When a pallet is fully on the forks of a driverless stacker, it must push a hanging feeler that an inductive switch can see. Measure from the feeler's 8 mm pivot pin, which lies 12 mm in front of the carriage plate and passes through a 66 mm wide hinge block; sideways, measure from the block's middle. The fork's top is 140 mm below the pin and its outer edge 60 mm outboard. A raised pallet shows its deck edge 96 to 140 mm below; its corner block starts 80 mm outboard and reaches further down. A fixed stop, 50 mm wide and centred on the block, stands 102 to 132 mm below the pin, with its face 12 mm in front of it. The switch looks at a point 15 mm outboard and 42 mm down; a return spring bears 15 mm inboard and 50 mm down. The feeler swings out 25 degrees. The truck can press it onto the stop with 1.3 kN. Yearly need: 200.

The feeler has to meet two parts of a pallet, stay clear of the fork, and pass the truck's push straight to the stop.

It is one piece of 4 mm S355, laser-cut and bent. Two ears, 72 mm apart inside, straddle the hinge block and are drilled in line to 8.2 mm after bending. A 56 mm wide neck hangs from them and covers both the switch's point and the spring's seat.

Below it, a bar from 110 to 135 mm down meets the deck edge and clears the fork top by 5 mm. Its back lies flat on the stop when pressed, so 1.3 kN squeezes the sheet and does not bend the pivot. From the bar's outer end a toe, 23 mm wide, drops to 198 mm. It stands 85 to 108 mm outboard, beside the fork and in front of the pallet's corner block.

The toe needs a stop of its own, because a corner block can be proud of the deck edge. With only the first stop, 1.3 kN on the toe acts 68 mm beyond the neck and loads the 25 x 4 mm bar to about 1300 MPa, where S355 yields at 355. The carriage's designer is therefore asked for a second steel block, welded to the carriage plate by its upright sides, 85 to 108 mm outboard and 140 to 198 mm down. It is 24 mm deep, which brings its face level with the first. Once it is there, the toe's flat back lies on it when pressed, so this push too only squeezes the sheet. The carriage still lacks this block, and must have it before the feeler is made.

The ears' upper corners are trimmed to touch the carriage plate at 25 degrees, which ends the swing without another part.

The part in build123d (millimetres):

```python
"""Right heel lever."""

import math
from build123d import *

LEVER_Y = -12
LEVER_SWING = 25
LEVER_T, LEVER_FACE, LEVER_W, LEVER_NECK, LEVER_PIN_D = 4, 16, 80, 56, 8
X, Y, Z = Vector(1, 0, 0), Vector(0, 1, 0), Vector(0, 0, 1)
UP = (Align.CENTER, Align.CENTER, Align.MIN)
CUT = Mode.SUBTRACT


def sin(degrees):
    return math.sin(math.radians(degrees))


def cos(degrees):
    return math.cos(math.radians(degrees))


def facing(at, way):
    """A place whose z points along way, and whose x is level."""
    way = Vector(way).normalized()
    return Location(Plane(at, x_dir=X if abs(way.X) < 1e-9 else Z.cross(way), z_dir=way))


def outline(corners):
    """A sketch through corners (x, y) or (x, y, radius)."""
    points = [c[:2] for c in corners]
    if sum(a[0] * b[1] - a[1] * b[0] for a, b in zip(points, points[1:] + points[:1])) < 0:
        points.reverse()
    with BuildSketch() as sketch:
        Polygon(*points, align=None)
        for x, y, radius in (c for c in corners if len(c) == 3):
            fillet(sketch.vertices().sort_by_distance((x, y, 0))[0], radius)
    return sketch.sketch


def beside(path, distance):
    """The path of corners that runs at a distance to the left of this one."""
    points, moved = [Vector(*c[:2]) for c in path], []
    for k, corner in enumerate(path):
        before = (points[max(k, 1)] - points[max(k, 1) - 1]).normalized()
        after = (points[min(k + 1, len(path) - 1)] - points[min(k + 1, len(path) - 1) - 1]).normalized()
        at = points[k] + Z.cross(before + after) * (distance / (1 + before.dot(after)))
        moved.append((at.X, at.Y, *[r - math.copysign(1, before.cross(after).Z) * distance for r in corner[2:]]))
    return moved


def folded(path, thickness):
    """The section of a bent sheet: one face runs along the path, the other to its left."""
    return outline([*path, *reversed(beside(path, thickness))])


def prism(sketch, plane, start, end, mode=Mode.ADD):
    """The sketch on the plane, drawn out between two distances along the plane's normal."""
    extrude(plane.offset(start).from_local_coords(sketch), amount=end - start, dir=plane.z_dir, mode=mode)


FRONT = Plane((0, 0, 0), x_dir=X, z_dir=-Y)  # sketches in x, z; distances run toward -y
SIDE = Plane.YZ  # sketches in y, z; distances run along x


def rods(diameter, places, way, length, mode=Mode.ADD):
    with Locations(*[facing(at, way) for at in places]):
        Cylinder(diameter / 2, length, align=UP, mode=mode)


def holes(diameter, places, way, depth):
    rods(diameter, places, way, depth, CUT)


t, half, neck = LEVER_T, LEVER_W / 2, LEVER_NECK / 2
top, pad, bar, toe = 12, -30, (-110, -135), (85, 108, -198)
with BuildPart() as lever:
    prism(folded([(-half, -LEVER_Y), (-half, -LEVER_FACE, 2 * t), (half, -LEVER_FACE, 2 * t), (half, -LEVER_Y)], t), Plane.XY, pad, top)
    # The ears' upper corners meet the carriage plate at the outer end of the swing.
    out_stop = (-LEVER_Y - top * sin(LEVER_SWING)) / cos(LEVER_SWING)
    prism(outline([(out_stop, top), (out_stop + 1.5, 5), (10, 0), (10, pad), (20, pad), (20, top)]), SIDE, -half, half, CUT)
    holes(LEVER_PIN_D + 0.2, [(-half, 0, 0)], X, LEVER_W)
    blade = [(-neck, pad), (-neck, bar[0] + 22), (-neck - 8, bar[0] + 10), (-neck - 8, bar[1], 3), (toe[0], bar[1], 3), (toe[0], toe[2], 3), (toe[1], toe[2], 3), (toe[1], bar[0], 3), (neck, bar[0], 5), (neck, pad)]
    prism(outline(blade), FRONT, LEVER_FACE - t, LEVER_FACE)

result = lever.part
```
